A mower's front caster swivels on an upright stem and drops when the machine is lifted, which a sensor above notices.

Heights are from the lower bush's flange face, z = 0, upward, on the swivel axis:
- Two plain bushes, 10.04 mm in bore and 7 mm long, run from z = 0 to 7 and from z = 37 to 44. The stem turns and slides in them.
- Standing on the ground, the caster pushes up against the lower flange. Lifted, it drops 8 mm and must stop there.
- The fork's 3 mm steel crown lies from z = -5 to -2 and has a 9.9 mm hole. It must never come loose. The wheel is 14 mm below the crown.
- A magnet, 8 mm across and 3 mm high, sits on top. With the caster up, its upper face is at z = 59, below a sensor at z = 62.
- Worst load: 136 N level, at z = -64.
- Wet and sandy; 100,000 a year.

The worst push bends the stem most at the lower bush: 136 N x 67.5 mm = 9.2 N m. At 9.85 mm diameter that is 98 MPa, about half the yield of soft 304, and the steel stands the wet without plating. The diameter also leaves 0.19 mm of play in the bushes, so sand does not jam it.

At this volume I head it from wire and waste almost nothing. One blow upsets a collar, 16 mm across and 2 mm thick. Its upper face bears on the lower bush, and its lower face sits on the fork. The tail passes through the crown and is riveted over to 13 mm, so no thread can work loose.

A rolled groove, 8 mm in diameter and 1.05 mm wide, takes a standard clip 8 mm above the upper bush; this sets the drop. The groove lies above both bushes, where the push bends nothing. The flat top, at z = 56, carries the glued magnet.

CAD program (FreeCAD, mm):

```python
"""Caster stem, upright on its swivel axis. Heights here are from the ground: the lower bush's flange face, the brief's z = 0, is at z = 99."""

import FreeCAD as App
import Part
from FreeCAD import Vector

RIM = 142
CASTER_DROP = 8
STEM_D, STEM_Z, COLLAR_Z, COLLAR_D, RIVET_D = 9.85, (92, 155), (97, 99), 16, 13
FORK_T = 3
CLIP_Z = RIM + 1 + CASTER_DROP
CLIP_GROOVE = (8, 1.05)


def section(profile):
    """The sketch (r, z) of a round piece."""
    points = [Vector(r, 0, z) for r, z in profile]
    return Part.Face(Part.makePolygon(points + points[:1]))


def stem_profile(groove=True, riveted=True):
    """Its tail is riveted over under the fork."""
    (z0, z1), (c0, c1), r, root, clip = STEM_Z, COLLAR_Z, STEM_D / 2, CLIP_GROOVE[0] / 2, CLIP_Z + CLIP_GROOVE[1]
    face = c0 - FORK_T
    end = face - (face - z0) * (RIVET_D / STEM_D) ** 2
    tail = [(0, z0), (RIVET_D / 2, z0), (RIVET_D / 2, face), (r, face)] if riveted else [(0, end), (r - 0.3, end), (r, end + 0.3)]
    return [*tail, (r, c0), (COLLAR_D / 2, c0), (COLLAR_D / 2, c1), (r, c1), *[(r, CLIP_Z), (root, CLIP_Z), (root, clip), (r, clip)] * groove, (r, z1 - 0.5), (r - 0.5, z1), (0, z1)]


riveted = True

stem = section(stem_profile(riveted=riveted)).revolve(Vector(0, 0, 0), Vector(0, 0, 1), 360)

result = stem
Part.show(result)
```
